A gauge's plastic case is open at one end and needs a cover there. It goes on last but one, after calibration, and need not come off again.

Depths are measured into the case from its end face, heights z from the gauge's rear face. The case is 74 mm wide at z 2.5, narrows by 1° a side up to its front at z 71, and has 2 mm walls. Inside each side wall, at z 28 and 60, is a catch 6.2 mm wide and 0.85 mm proud, with its holding face 12 mm deep.

The rear cover, fitted afterwards, hooks onto this one. Its two tabs lie against this cover's inner face at y ±14, with windows 6.5 mm wide whose holding edge is at z 14.6.

Two 5 mm lamps at y ±24, 15 mm deep, have their feet at z 63.9 and must not be pushed in from the front. Make 3,000 a year for indoor use.

Since the cover never has to come off, it can snap on without screws. PC-ABS V0 is stiff enough for a plate and tough enough for snap tabs, and one moulding makes both.

The plate is 3 mm thick and overlaps the case by 2 mm at the sides, which hides the joint. Four tabs, 14 mm long and 1.7 mm thick at the root, run inside the side walls. With their draft of 0.6° they have 0.23 mm of play at the catches. Each has a 2 x 6.5 mm window for a catch. Passing the catch bends a tab by 0.62 mm, so the strain at its root is about 1.5 × 1.7 × 0.62 / 12.1² = 1.1 %.

Two barbs at y ±14 take the rear cover's tabs. Two ribs reach 15 mm in, under the lamps' feet, and back them against a push. A lip under the front wall keeps that edge in line. The side windows need a slide on each side of the mould.

The model, in build123d:

```python
"""Top cover. x runs into the case from the plate's outer face, so the case's end face is at x = 3; z is the height from the gauge's rear face."""

from math import radians, tan
from build123d import *

DRAFT, RIB_DRAFT, PLAY = 1, 0.6, 0.1
WALL = 2
RIB_T = 1.3
TOP_T, REAR_T, BRIM, BRIM_R, LIP_H = 3, 2.5, 2, 1.2, 2
CASE_W = 74
FRONT_Z = 71
DEPTH = 72.5
LAMP_X = 18
LAMP_Y = 24
SLOT_W = 6.5
SLOT_H = 2
BARB, BARB_W, BARB_L = 0.85, 6.2, 1.7  # snap barbs
TAB_W, TAB_T, TAB_L, CATCH = 11, 1.7, 14, 12  # snap tabs of both covers
TOP_TABS_Z, REAR_TAB_Y = (28, 60), 14
LED_H = 8.6
LED_PROUD = 1.5
LED_Z = FRONT_Z + LED_PROUD - LED_H


def wall_y(z, inset=0):
    """Half the width of the drafted case at height z."""
    return CASE_W / 2 - (z - REAR_T) * tan(radians(DRAFT)) - inset


def case_section(z0, z1, inset=0):
    return [(-wall_y(z0, inset), z0), (wall_y(z0, inset), z0), (wall_y(z1, inset), z1), (-wall_y(z1, inset), z1)]


def wall_strip(z0, z1, inset, thick):
    """Section of a strip that leans with the +y wall."""
    return [(wall_y(z0, inset + thick), z0), (wall_y(z0, inset), z0), (wall_y(z1, inset), z1), (wall_y(z1, inset + thick), z1)]


inset = WALL + PLAY
with BuildPart() as cover:
    with BuildSketch(Plane.YZ) as plate:
        Polygon(*case_section(REAR_T, DEPTH, -BRIM), align=None)
        fillet(plate.vertices().group_by(Axis.Y)[-1], BRIM)
    extrude(amount=TOP_T)
    fillet([e for e in cover.edges() - cover.edges().filter_by(Axis.X) if e.center().Z > REAR_T + 1], BRIM_R)
    # Lip under the front wall
    with Locations((TOP_T, 0, FRONT_Z - inset)):
        Box(LIP_H, 2 * LAMP_Y, RIB_T, align=(Align.MIN, Align.CENTER, Align.MAX))
    # Snap tabs, barbs for the rear cover and ribs that back the lamps
    with BuildPart():
        for z in TOP_TABS_Z:
            with BuildSketch(Plane.YZ.offset(TOP_T)):
                Polygon(*wall_strip(z - TAB_W / 2, z + TAB_W / 2, inset, TAB_T), align=None)
            extrude(amount=TAB_L, taper=RIB_DRAFT)
            with Locations((TOP_T + CATCH + PLAY - SLOT_H / 2, 0, z)):
                Box(SLOT_H, CASE_W, SLOT_W, mode=Mode.SUBTRACT)
        z = REAR_T + CATCH
        with BuildSketch(Plane.XZ.offset(-REAR_TAB_Y)):
            Polygon((TOP_T, z), (TOP_T, z - BARB_L), (TOP_T + BARB, z - 0.4), (TOP_T + BARB, z), align=None)
        extrude(amount=BARB_W / 2, both=True)
        with BuildSketch(Plane.YZ.offset(TOP_T)):
            with Locations((LAMP_Y, LED_Z)):
                Rectangle(TAB_T, TAB_W, align=(Align.CENTER, Align.MAX))
        extrude(amount=LAMP_X - TOP_T, taper=RIB_DRAFT)
        mirror(about=Plane.XZ)

result = cover.part
```
